This gear sits on the motor that turns a welding robot about its base. The motor hangs shaft down into a greased gear room.

Levels are measured down from the motor's flange face:
- Shaft: 22 mm diameter, ending at 55 mm. The motor's pilot ends at 6 mm.
- Key: 6 mm wide, standing 2.5 mm proud, from 12 to 52 mm.
- Mating spur wheel: module 2, 78 teeth, 20° pressure angle, teeth from 41 to 57 mm, on a centre distance of 101 mm.
- Room: 58 mm diameter round the teeth, with its floor at 62 mm.
- Torque: 4.8 N m continuous, 14.4 N m peak, in both directions with frequent reversals.
- Speed: up to 3,000 rpm.
- The gear goes onto the shaft before the motor is lowered in, and must not creep along it.

We need 500 a year.

The centre distance gives the tooth number: 101 mm at module 2 means 101 teeth in all, so 23 here. Peak tooth force is 14.4 / 0.023 = 626 N. The teeth reverse all day, so wear matters most; I use 16MnCr5, hobbed and case-hardened.

The toothed part is 19 mm long, from 39 to 58 mm below the flange, and overlaps the wheel's 16 mm at both ends. Its 50 mm tip diameter leaves 4 mm of air in the room.

Above the teeth, a 38 mm hub runs up to 11 mm below the flange. It gives the key more length and holds an M5 set screw, which presses on the key at 23 mm. Over the keyway the hub is 5.2 mm thick, enough for the screw's thread.

The blank is turned, and the keyway is broached right through. The bore is ground after hardening, so that the teeth run true on the shaft.

The model, in build123d:

```python
"""J1 pinion, about its own axis. Z points up, and the motor's flange face lies at z = 195."""

import math
from typing import NamedTuple
from build123d import *

DRAFT = 1.2
PITCH = {3: 0.5, 4: 0.7, 5: 0.8, 6: 1, 8: 1.25, 10: 1.5, 12: 1.75}
LEAD_IN = 0.5
FIT = 0.02                      # the bore is this much over the shaft
WAYS = {"+X": (1, 0, 0), "-X": (-1, 0, 0), "+Y": (0, 1, 0), "-Y": (0, -1, 0), "+Z": (0, 0, 1), "-Z": (0, 0, -1)}


def point(axis, level, u=0, v=0):
    """A point at a level along an axis; u and v are the other two coordinates in their order."""
    return Vector({"X": (level, u, v), "Y": (u, level, v), "Z": (u, v, level)}[axis[-1]])


def sign(side):
    return 1 if side[0] == "+" else -1


def polar(radius, angle, centre=(0, 0)):
    return centre[0] + radius * math.cos(math.radians(angle)), centre[1] + radius * math.sin(math.radians(angle))


def ring(count, pcd, first=0, centre=(0, 0)):
    return [polar(pcd / 2, first + 360 * k / count, centre) for k in range(count)]


def corners(points, radius=0):
    """An outline from its corners (u, v) or (u, v, radius), as a chain of circles (u, v, r); r is negative in a hollow."""
    if sum(a[0] * b[1] - a[1] * b[0] for a, b in zip(points, [*points[1:], points[0]])) < 0:
        points = points[::-1]
    chain = []
    for before, here, after in zip([points[-1], *points], points, [*points[1:], points[0]]):
        r, p = here[2] if len(here) > 2 else radius, Vector(here[:2])
        a, b = (Vector(before[:2]) - p).normalized(), (Vector(after[:2]) - p).normalized()
        c = p + (a + b) * (r / abs(a.cross(b).Z)) if r else p
        chain.append((c.X, c.Y, math.copysign(r, b.cross(a).Z)))
    return chain


def box(u0, u1, v0, v1, radius=0):
    return corners([(u0, v0), (u1, v0), (u1, v1), (u0, v1)], radius)


def slot(a, b, width):
    return [(*a, width / 2), (*b, width / 2)]


def grown(chain, by):
    return [(u, v, r + by) for u, v, r in chain]


def arcs(chain):
    """Start, middle and end of the arc that each circle of a chain gives to the outline; tangents join them."""
    heads = [math.degrees(math.atan2(b[1] - a[1], b[0] - a[0]) + math.asin((a[2] - b[2]) / math.dist(a[:2], b[:2])))
             for a, b in zip(chain, [*chain[1:], chain[0]])]
    out = []
    for (u, v, r), come, go in zip(chain, [heads[-1], *heads], heads):
        sweep = (go - come) % 360 if r > 0 else -((come - go) % 360)
        out.append([polar(r, come + sweep * f - 90, (u, v)) for f in (0, 0.5, 1)])
    return out


def outline(chain, lay):
    """The face inside a chain; lay turns (u, v) into a point."""
    if len(chain) == 1:
        (u, v, r), = chain
        middle, east, north = lay(u, v), lay(u + 1, v), lay(u, v + 1)
        return Face(Wire.make_circle(r, Plane(middle, x_dir=east - middle, z_dir=(east - middle).cross(north - middle))))
    bends, edges = arcs(chain), []
    for bend, following, circle in zip(bends, [*bends[1:], bends[0]], chain):
        if abs(circle[2]) > 1e-6:
            edges.append(Edge.make_three_point_arc(*(lay(*p) for p in bend)))
        edges.append(Edge.make_line(lay(*bend[2]), lay(*following[0])))
    return Face(Wire(edges))


def sketch(axis, level, chain):
    return outline(chain, lambda u, v: point(axis, level, u, v))


def pad(axis, chain, low, high, mode=Mode.ADD, parting=None, edge=(0, 0), draft=DRAFT):
    """Extrudes a chain from low to high. With a parting it is drafted away from that level; edge rounds its two ends."""
    with BuildPart() as made:
        if parting is None:
            extrude(sketch(axis, low, chain), high - low, dir=WAYS["+" + axis])
        else:
            levels = [low, *([parting] if low < parting < high else []), high]
            loft([sketch(axis, h, grown(chain, -abs(h - parting) * math.tan(math.radians(draft)))) for h in levels], ruled=True)
        for end, radius in zip((0, -1), edge):
            if radius:
                fillet(made.faces().sort_by(getattr(Axis, axis))[end].edges(), radius)
    add(made.part, mode=mode)


def bevelled(profile):
    """A profile (r, h) with its chamfers cut: a third number is a radius, or a chamfer if it is negative."""
    out = []
    for before, here, after in zip([profile[-1], *profile], profile, [*profile[1:], profile[0]]):
        if len(here) > 2 and here[2] < 0:
            p = Vector(here[:2])
            out += [tuple(p - (Vector(q[:2]) - p).normalized() * here[2])[:2] for q in (before, after)]
        else:
            out.append(here)
    return out


def round_body(axis, profile, centre=(0, 0)):
    half = outline(corners(bevelled(profile)), lambda r, h: point(axis, h, centre[0] + r, centre[1]))
    return Solid.revolve(half, 360, Axis(point(axis, 0, *centre), WAYS["+" + axis[-1]]))


def spin(profile, axis="Z", centre=(0, 0), mode=Mode.ADD):
    """Revolves a profile (r, h) about an axis."""
    add(round_body(axis, profile, centre), mode=mode)


def tube(bore, d, low, high, edge=0):
    inside = -edge if bore else 0
    return [(bore / 2, low, inside), (d / 2, low, -edge), (d / 2, high, -edge), (bore / 2, high, inside)]


class Cut(NamedTuple):
    """A machined feature whose mouth faces to `side`; it runs from the level `top` to the level `floor`.
    skim: a flat over the rectangle `spots`; pocket: the chain `spots`; slot: `d` wide between the two `spots`;
    clear, seat (a fit, with lead-in), drill, ream, pin (reamed to its end) and tap: round, at `spots`."""
    kind: str
    name: str
    side: str
    spots: list
    d: float
    top: float
    floor: float
    core: float = 0             # the hole that is there before
    pitch: float = 0
    ramp: float = 0             # the length of an O-ring's lead-in

    @property
    def mouth(self):
        """How long a seat's lead-in is, and how wide."""
        return (self.ramp, self.ramp * math.tan(math.radians(30))) if self.ramp else (LEAD_IN, LEAD_IN)

    @property
    def lead(self):
        return self.pitch or PITCH[self.d]

    @property
    def drill(self):
        """Diameter and floor of the drill that goes first."""
        if self.kind == "tap":
            return math.ceil((self.d - self.lead) * 10 - 0.01) / 10, self.floor - sign(self.side) * 3 * self.lead
        return (round(self.d - 0.2, 1), self.floor - sign(self.side)) if self.kind == "ream" else (self.d, self.floor)

    def profile(self):
        r, way = self.d / 2, sign(self.side)
        if self.kind == "clear":
            return tube(0, self.d, self.floor, self.top)
        if self.kind == "seat":
            return [(0, self.floor), (r, self.floor), (r, self.top - way * self.mouth[0]), (r + self.mouth[1], self.top), (0, self.top)]
        d, floor = self.drill
        step = [(d / 2, self.floor), (r, self.floor)] if d != self.d else []
        return [(0, floor - way * 0.3 * d), (d / 2, floor), *step, (r, self.top), (0, self.top)]


def machine(*cuts):
    """Takes the features off the piece that is being built."""
    for cut in cuts:
        if cut.kind in ("skim", "pocket"):
            pad(cut.side[1], box(*cut.spots) if cut.kind == "skim" else cut.spots, *sorted((cut.top, cut.floor)), Mode.SUBTRACT)
        elif cut.kind == "slot":
            pad(cut.side[1], slot(*cut.spots, cut.d), *sorted((cut.top, cut.floor)), Mode.SUBTRACT)
        else:
            with Locations(*(point(cut.side, 0, *spot) for spot in cut.spots)):
                add(round_body(cut.side, cut.profile()), mode=Mode.SUBTRACT)


class Gear(NamedTuple):
    module: float
    teeth: int
    backlash: float

    @property
    def radius(self):
        return self.module * self.teeth / 2

    @property
    def tip(self):
        return self.radius + self.module


def flank(gear):
    """Radius and half angle of a 20 degree involute tooth, from root to tip."""
    base, root = gear.radius * math.cos(math.radians(20)), gear.radius - 1.25 * gear.module
    involute = lambda r: math.sqrt(max((r / base) ** 2 - 1, 0)) - math.acos(min(base / r, 1))
    half = (math.pi * gear.module - 2 * gear.backlash) / (4 * gear.radius) + involute(gear.radius)
    return [(r, math.degrees(half - involute(r))) for r in (root + (gear.tip + 0.1 - root) * k / 5 for k in range(6))]


def cut_teeth(gear, low, high):
    """Cuts the gaps of a spur gear about Z; a tooth stands on +X."""
    step = 360 / gear.teeth
    with BuildSketch(Plane.XY.offset(low)) as gaps:
        with BuildLine():
            sides = [Spline(*(polar(r, way * (step / 2 - half)) for r, half in flank(gear))) for way in (-1, 1)]
            Line(sides[0] @ 0, sides[1] @ 0)
            Polyline(sides[0] @ 1, (gear.tip + 1, 0), sides[1] @ 1)
        make_face()
    gap = Solid.extrude(gaps.sketch.face(), (0, 0, high - low))
    with PolarLocations(0, gear.teeth, step / 2):
        add(gap, mode=Mode.SUBTRACT)


class Motor(NamedTuple):
    """An AC servo, in a frame of its own: flange face at z = 0, shaft up, plugs toward +X."""
    frame: float
    flange: float
    pilot: float
    pilot_h: float
    pcd: float
    screw: int
    shaft: float
    shaft_l: float
    key: float                  # 0: a flat for a set screw
    stator: float               # where stator, brake and encoder cap end behind the flange face
    brake: float
    length: float
    cap: float
    plug: tuple                 # diameter and height
    grams: int

    def spots(self, centre=(0, 0)):
        return ring(4, self.pcd, 45, centre)

    @property
    def plugs(self):
        """The power plug and the encoder plug: height above the axis of the lead's outlet, and distance behind the flange."""
        return (self.frame / 2 + 0.6 * self.plug[1], self.stator - self.plug[0]), ((self.cap if self.frame > 100 else self.frame - 1) / 2 + 0.6 * self.plug[1], (self.brake + self.length) / 2)


J1_MOTOR = Motor(130, 12, 110, 6, 145, 8, 22, 55, 6, 105, 150, 188, 86, (30, 42), 7400)
KEY_TOP = 2.5
PINION = Gear(2, 23, 0.08)
PINION_Z, PINION_HUB = (137, 156, 184), 38
J1_PINION = [((J1_MOTOR.shaft + FIT) / 2, PINION_Z[0], -0.5), (PINION.tip, PINION_Z[0], -0.5), (PINION.tip, PINION_Z[1], -0.5), (PINION_HUB / 2, PINION_Z[1]),
             (PINION_HUB / 2, PINION_Z[2], -0.5), ((J1_MOTOR.shaft + FIT) / 2, PINION_Z[2], -0.5)]
PINION_KEYWAY = J1_MOTOR.shaft / 2 + KEY_TOP + 0.3
PINION_SCREW = Cut("tap", "set screw on the key", "+X", [(0, 172)], 5, PINION_HUB / 2, 9)

with BuildPart() as pinion:
    spin(J1_PINION)
    cut_teeth(PINION, *PINION_Z[:2])
    pad("Z", box(0, PINION_KEYWAY, -J1_MOTOR.key / 2, J1_MOTOR.key / 2), PINION_Z[0], PINION_Z[2], Mode.SUBTRACT)  # DIN 6885
    machine(PINION_SCREW)

result = pinion.part
```
